- Shuts the release valve of a hydraulic press jack by holding a ball on its seat. Backed off, it lets the oil return to the reservoir.
- Datum: the mouth of the port, depths inward. The port is a 12 mm smooth bore to 9.5 mm, then M10 x 1 to 21 mm, then a pocket that narrows to 7 mm.
- Ball: 5 mm, its centre 28.5 mm deep when shut, on a 3 mm seat. Oil leaves by a 4 mm hole that enters the port 20 mm deep.
- Seal: O-ring 9.5 x 1.5 mm, in the smooth bore. It must still seal with the screw two turns open. The bore's edge is countersunk 0.5 mm.
- Key: the 20 mm pump handle, with a 10.5 mm hole 10 mm deep in its end and a slot across it, 4 mm wide and 7 mm deep. The slot drives a 3 x 22 mm spring pin. The handle must not rub on the port's face.
- Load: 460 N of oil force on the ball at worst; about 2 Nm to shut.
- 4,000 a year, for damp workshops.

Every working surface here is round and the load is small, so the screw is turned from free-cutting steel and zinc-plated against damp. Only the pin's hole is drilled across.

From the mouth inward:

- **Sealing land, 11.92 mm.** The O-ring's groove starts 3 mm deep. Two turns out at 1 mm pitch it is still 1 mm inside, past the countersink. The groove leaves 1.15 mm for the 1.5 mm cord, a squeeze of about 23%.
- **Thread, M10 x 1.** It ends 19.5 mm deep, behind an 8.4 mm relief.
- **Tip, 5 mm.** It reaches 26 mm deep, where the back of the seated ball lies. In the 7 mm pocket it leaves a 1 mm ring for the oil; a tip that filled the pocket would block the way out.

Outside, a 10 mm head enters the handle's hole. Its pin sits 7.5 mm from the port's face, so the slot bottoms on the pin with the handle's end still 2 mm clear.

The model, in build123d:

```python
"""Release screw."""

from build123d import *

play = 0.08
groove_depth, groove_w = {1.5: 1.15, 1.8: 1.55, 2: 1.6, 2.65: 2.35}, {1.5: 2, 1.8: 2.4, 2: 2.7, 2.65: 3.6}  # O-ring grooves by cord
ball_d = 5
port_d = 12
port_thread = 10
stem_len, stem_seal_at, stem_root_d, stem_relief = 19.5, 3, 8.4, (7, 9.5)
release_ball_at = 28.5
release_stem = 12
release_head_d = 10
release_tip_d = 5
cross_pin_d = 3
cross_pin_at = -7.5


def turned(*outline):
    """A round piece from its (radius, z) outline."""
    with BuildPart(mode=Mode.PRIVATE) as piece:
        with BuildSketch(Plane.XZ):
            Polygon(*outline, align=None)
        revolve(axis=Axis.Z)
    return piece.part


def cross_holes(plane, d, *places):
    """Through holes square to a plane of the piece in hand."""
    return [(plane.location * Pos(*place)) * Solid.make_cylinder(d / 2, 200, Plane.XY.offset(-100)) for place in places]


def port_screw():
    """Outline of the screw inside the port, z inward from the port's mouth: sealing land, then M10 x 1."""
    land, groove, r = (port_d - play) / 2, port_d / 2 - groove_depth[1.5], port_thread / 2
    seal_end, root = stem_seal_at + groove_w[1.5], stem_root_d / 2
    return [(land, stem_seal_at), (groove, stem_seal_at), (groove, seal_end), (land, seal_end), (land, stem_relief[0]), (root, stem_relief[0]), (root, stem_relief[1]),
            (r, stem_relief[1]), (r, stem_len - (r - root)), (root, stem_len)]


tip, land, head = release_ball_at - ball_d / 2, (port_d - play) / 2, release_head_d / 2
with BuildPart() as screw:
    add(turned((0, -release_stem), (head - 0.5, -release_stem), (head, 0.5 - release_stem), (head, -1), (land, 0), *port_screw(),
               (release_tip_d / 2, stem_len), (release_tip_d / 2, tip), (0, tip)))
    add(cross_holes(Plane.YZ, cross_pin_d, (0, cross_pin_at)), mode=Mode.SUBTRACT)

result = screw.part
```
